Each of a drone's two landing legs is held under the body by one of these, 500 a year in all. The datum is where the leg's axis meets the underside of the 3 mm floor plate; the leg leans 18 degrees outboard. Above the plate a hinge block 38 mm wide offers M3 threads 34 and 54 mm outboard of the datum and 16 mm to either side, and screw heads under the plate 74 mm outboard limit the room. The leg is a 25 mm tube with a 1 mm wall that ends 5.5 mm below the datum, measured along its axis, and has a 3 mm cross hole at 24 mm, parallel to the skid. A landing pushes the skid up with 150 N, 408 mm down the leg, and the leg must be replaceable.

The landing brings 150 N × 126 mm = 18.9 N m to the datum, too much for a thin plate alone. So a 6 mm flange reaches outboard to the four threads and is screwed through the plate into the hinge block. Turning about the flange's outer edge leaves 10.2 N m; the inner pair of screws, 24 mm from it, holds that with about 430 N.

Sleeve and flange are milled from one piece of aluminium 6061-T6, with the flange's face cut at 18 degrees. The flange is as wide as the block, 38 mm, and narrows inboard.

The sleeve is 30 mm across with a 25.05 mm bore, and the tube sits 27.5 mm deep. Its end has 0.5 mm of room, so a pin through the cross hole sets the leg's length and angle. Two M2.5 screws in an inboard lug close a 0.6 mm slit, and a cross slit frees the jaws from the head. A 20 mm bore above the seat saves mass.

The part in CadQuery (millimetres):

```python
"""Leg socket. The origin is where the leg's axis meets the underside of the floor plate. z runs up the leg, 18 degrees off upright, and y points outboard, square to it."""

import math

import cadquery as cq

M3_CLEAR = 3.2
M25, M25_CLEAR = 2.5, 2.9
LEAD_IN = 0.4
SEAT_D = 25.05  # takes a tube sanded to 25 h9
SLIT_W, CROSS_SLIT_W = 0.6, 1.5  # the lug's tips meet once the tube is gripped, so its screws bend neither sleeve nor tube
LUG_W, LUG_CORNER = 10, 1
SAW_D, SAW_OFFSET = 40, 27  # the slitting saw, and its distance from the tube's axis
CROSS_PIN_D = 3
PIVOT_R = 188
ROOT_FACE = -10
ROOT_W = 38
PILLAR = 6
ROOT_PITCH = 20
ROOT_BAYS = 2
SPLAY = 18
LEG_Y, LEG_SLEEVE_D = 101, 30
LEG_SOCKET_L, LEG_SEAT, LEG_HOLLOW_D, LEG_PIN_DROP, LEG_SAW_DROP = 33, 5, 20, 24, 28
LEG_HEAD_L, LEG_HEAD_CORNER, LEG_HEAD_PLAN = 13.5, 3, ((6.5, -23), (15.5, -4), (19, 22), (19, 55))
FLANGE_T = 6  # the flange is screwed through the floor plate into the hinge block, here called the root, which takes a landing's moment
LEG_LUG_REACH, LEG_LUG_ROOT, LEG_LUG_SCREW_R, LEG_LUG_SCREWS, LEG_JAW_ROOT = 22, 3.2, 18.5, (4.5, 13.5), 3
ROOT_SCREWS = [(ROOT_FACE - PILLAR / 2 - i * ROOT_PITCH, side * (ROOT_W - PILLAR) / 2) for i in range(ROOT_BAYS + 1) for side in (1, -1)]
FLANGE_SCREWS = [(y, PIVOT_R + x - LEG_Y) for x, y in ROOT_SCREWS[2:]]  # the root's four inner holes, from the leg's axis
LEG_CLAMP = ((0, 0, 0), (0, 0, 1), -90)  # the leg socket's lug points inboard
TILT = math.radians(SPLAY)
LEG_FACE = cq.Plane(origin=(0, 0, 0), xDir=(1, 0, 0), normal=(0, math.sin(TILT), math.cos(TILT)))  # the leg socket's face against the floor plate


def clamp_sleeve(length):
    """The sleeve with its clamp lug, which points along x."""
    return (
        cq.Workplane("XY")
        .circle(LEG_SLEEVE_D / 2)
        .extrude(length)
        .moveTo(LEG_LUG_REACH / 2, 0)
        .rect(LEG_LUG_REACH, LUG_W)
        .extrude(length)
        .faces(">X")
        .edges("|Z")
        .fillet(LUG_CORNER)
        .edges("|Z")
        .filter(lambda e: e.Center().x < LEG_SLEEVE_D / 2)
        .fillet(LEG_LUG_ROOT)
    )


def clamp_holes(places, reach=LUG_W / 2, tapped=M25, clear=M25_CLEAR):
    """Holes along y for clamp screws at (x, z): clear on the +y side of the slit, tapped on the other."""
    clear_holes = cq.Workplane("XZ").pushPoints(places).circle(clear / 2).extrude(-reach)
    tapped_holes = cq.Workplane("XZ").pushPoints(places).circle(tapped / 2).extrude(reach)
    return clear_holes.union(tapped_holes)


def saw_cut(x, stop, start):
    """The slit that the saw leaves in the plane y = 0, as its centre runs at x from start to stop in z."""
    return (
        cq.Workplane("XZ")
        .center(x, (start + stop) / 2)
        .slot2D(stop - start + SAW_D, SAW_D, 90)
        .extrude(SLIT_W / 2, both=True)
    )


def tube_bore():
    """The bore for a 25 mm tube with its lead-in, and the hollow above it."""
    seat_top = -LEG_SEAT
    return (
        cq.Workplane("XZ")
        .polyline([
            (0, -LEG_SOCKET_L),
            (SEAT_D / 2 + LEAD_IN, -LEG_SOCKET_L),
            (SEAT_D / 2, -LEG_SOCKET_L + LEAD_IN),
            (SEAT_D / 2, seat_top),
            (LEG_HOLLOW_D / 2, seat_top),
            (LEG_HOLLOW_D / 2, LEG_SOCKET_L),
            (0, LEG_SOCKET_L),
        ])
        .close()
        .revolve(360, (0, 0, 0), (0, 1, 0))
    )


def leg_head():
    """Head and flange: seen along the leg, narrow over the lug, and as wide as the hinge root outboard."""
    outline = (
        cq.Workplane("XY")
        .polyline([*LEG_HEAD_PLAN, *[(-x, y) for x, y in reversed(LEG_HEAD_PLAN)]])
        .close()
        .extrude(LEG_SOCKET_L, both=True)
        .edges("|Z")
        .fillet(LEG_HEAD_CORNER)
    )
    slope, drop = math.tan(TILT), FLANGE_T / math.cos(TILT)
    end = 2 * LEG_SOCKET_L
    side_view = (
        cq.Workplane("YZ")
        .polyline([
            (-end, end * slope),
            (-end, -LEG_HEAD_L),
            ((LEG_HEAD_L - drop) / slope, -LEG_HEAD_L),
            (end, -end * slope - drop),
            (end, -end * slope),
        ])
        .close()
        .extrude(ROOT_W, both=True)
    )
    return outline.intersect(side_view)


sleeve = clamp_sleeve(LEG_SOCKET_L - LEG_HEAD_L).rotate(*LEG_CLAMP).translate((0, 0, -LEG_SOCKET_L))
socket = leg_head().union(sleeve).cut(tube_bore())

# two slits free the clamp's jaws
cross_slit = (
    cq.Workplane("XY")
    .box(2 * LEG_SLEEVE_D, LEG_SLEEVE_D, CROSS_SLIT_W, centered=(True, False, False))
    .translate((0, -LEG_JAW_ROOT - LEG_SLEEVE_D, -LEG_HEAD_L - CROSS_SLIT_W))
)
socket = socket.cut(cross_slit)
socket = socket.cut(saw_cut(SAW_OFFSET, -LEG_SAW_DROP, -LEG_SOCKET_L - SAW_D).rotate(*LEG_CLAMP))

lug_screws = clamp_holes([(LEG_LUG_SCREW_R, z - LEG_SOCKET_L) for z in LEG_LUG_SCREWS])
socket = socket.cut(lug_screws.rotate(*LEG_CLAMP))

cross_pin = cq.Workplane("YZ").center(0, -LEG_PIN_DROP).circle(CROSS_PIN_D / 2).extrude(LEG_SLEEVE_D, both=True)
socket = socket.cut(cross_pin)

flange_holes = cq.Workplane(LEG_FACE).pushPoints(FLANGE_SCREWS).circle(M3_CLEAR / 2).extrude(-FLANGE_T)
socket = socket.cut(flange_holes)

result = socket
```
